- This part holds the food in a foam-insulated oval dish: at least 5 litres to the brim, at up to 100 °C.
- Heights are from the table, ovals about the dish's centre.
- The outer shell has a wall 389 × 289 mm inside and a floor whose upper face is at 5.5 mm. At least 12 mm of foam must fit between.
- The shell ends in a flange 0.5 mm thick, its top at 99.6 mm and its edge on an oval of 399.8 × 299.8 mm. This part hangs from it and must hold it both ways and close the foam space.
- The lid rests at 100 mm on a rim of 402 × 302 mm. Its locating step, 354.7 × 254.7 mm, reaches 6 mm down with a 2.5 mm corner, and needs 0.5 to 1 mm of play a side.
- Little heat may pass to the shell.
- Needed: 50,000 a year.

Food contact, washing and low heat flow at the rim all point to stainless 304, and a thin sheet carries less heat, so it is 0.4 mm. It is drawn with a wide flange and polished.

The cup is 356 × 256 mm inside and 81 mm deep, which gives 5.7 litres and leaves 16 mm of foam in the wall and 13 mm in the floor. The bottom corner has an 18 mm outside radius, which suits the draw and is easy to wipe.

After fitting, the flange is rolled under the shell's. The fold ends 3.5 mm in from the edge and traps the shell from above and below. Its bead is 2.2 mm high, so the middle line bends at 0.85 mm and the strain is 0.2 / 0.85 = 24%. Annealed 304 can take that, but the draw hardens the flange first, so the rolling is to be tried on samples. The top of the fold stays flat as the lid's seat. Metal on metal alone would let wash water creep into the foam, so the flange is folded over a film of food-safe sealant that stands 100 °C. The film is not drawn.

The mouth is rounded, which leaves the lid's step about 0.8 mm of play.

The model, in FreeCAD:

```python
"""Liner. With flange: not yet hemmed, and standing out that far."""

import math

import FreeCAD as App
import Part
from FreeCAD import Vector

HALF_LENGTH = 195
HALF_WIDTH = 145
HEIGHT = 100
OUTER_T, INNER_T = 0.5, 0.4  # sheet of the shell, and of this liner
RIM = 6
BEAD = 2.2  # the rim is hemmed in a round bead that hangs down this far from the seat
HEM, BEAD_FOOT, BEAD_CROWN = 3.5, 2.6, 1.5  # from the edge to the end of the fold, and to both ends of the bead's slope
FOLD = RIM - HEM + 0.3  # where the flat of a hemmed flange ends
PANEL_RISE = 5
FOAM, FLOOR_FOAM = 16, 13  # gaps between shell and liner
LINER_R = 18
MOUTH_R = 4
LINER = -OUTER_T - FOAM
LINER_FLOOR = PANEL_RISE + OUTER_T + FLOOR_FOAM
SEAT_Z = HEIGHT - INNER_T  # underside of the liner's flange
OVERRUN = 30  # forms run on this far past the sheet


def oval(grow, z):
    ellipse = Part.Ellipse(Vector(0, 0, z), HALF_LENGTH + grow, HALF_WIDTH + grow)
    return Part.Wire([ellipse.toShape()])


def drum(grow, bottom, top):
    return Part.Face(oval(grow, bottom)).extrude(Vector(0, 0, top - bottom))


def hem_line(t, held_t, side):
    """Line at distance side from the middle of a sheet of thickness t that is folded round a flange of thickness held_t, from the rim's edge on the seat.

    Its points are the ends of straights, with a tangent arc between each two straights.
    """
    low, neck, crown = t / 2, 1.5 * t + held_t, BEAD - t / 2
    r = (BEAD - t) / 2 - 0.05
    slope = math.atan2(crown - neck, BEAD_FOOT - BEAD_CROWN)
    c, s = math.cos(slope), math.sin(slope)
    setback = r * math.tan(slope / 2)  # from a corner of the slope to the ends of its arc
    return [
        (-HEM, low - side),
        (-low - r, low - side),
        (-low + side, low + r),
        (-low + side, crown - r),
        (-low - r, crown + side),
        (-BEAD_CROWN + setback, crown + side),
        (-BEAD_CROWN - setback * c - side * s, crown - setback * s + side * c),
        (-BEAD_FOOT + setback * c - side * s, neck + setback * s + side * c),
        (-BEAD_FOOT - setback, neck + side),
        (-HEM, neck + side),
    ]


def straight(start, end):
    return Part.LineSegment(start, end).toShape()


def tangent_arc(before, start, end):
    """Arc from start to end that carries on the straight from before to start."""
    along = (start - before).normalize()
    length = (end - start).Length
    chord = (end - start).normalize()
    middle = start + (along + chord) * (length / (2 * (1 + along.dot(chord))))
    return Part.Arc(start, middle, end).toShape()


def hem(seat, way, t, held_t):
    """The hem all round, with its bead standing up from the seat (way 1) or hanging down (way -1)."""
    outside, inside = [
        [Vector(HALF_LENGTH + RIM + x, 0, seat + way * y) for x, y in hem_line(t, held_t, side)]
        for side in (t / 2, -t / 2)
    ]
    inside.reverse()
    edges = []
    last = inside[-1]
    for line in (outside, inside):
        edges += [straight(last, line[0]), straight(line[0], line[1])]
        for before, start, arc_end, straight_end in zip(line[0::2], line[1::2], line[2::2], line[3::2]):
            edges += [tangent_arc(before, start, arc_end), straight(arc_end, straight_end)]
        last = line[-1]
    return oval(RIM, seat).makePipeShell([Part.Wire(edges)], True, True)


def liner_form(t, flange):
    x = HALF_LENGTH + LINER + 1
    bottom = LINER_FLOOR + t
    z = SEAT_Z + t
    form = drum(LINER - t, bottom, z).fuse(drum(flange, z, HEIGHT + OVERRUN))
    floor = [e for e in form.Edges if e.BoundBox.ZMax < bottom + 1]
    form = form.makeFillet(LINER_R - t, floor)
    mouth = [
        e for e in form.Edges
        if e.BoundBox.ZMin > z - 1 and e.BoundBox.ZMax < z + 1 and e.BoundBox.XMax < x
    ]
    return form.makeFillet(MOUTH_R + t, mouth)


flange = None

part = liner_form(0, flange or FOLD).cut(liner_form(INNER_T, 2 * RIM))
if not flange:
    part = part.fuse(hem(HEIGHT, -1, INNER_T, OUTER_T))

# the flats of the hem and of the flange become one face on each side of the sheet
unify = Part.ShapeUpgrade.UnifySameDomain(part)
unify.build()

result = unify.shape()
Part.show(result)
```
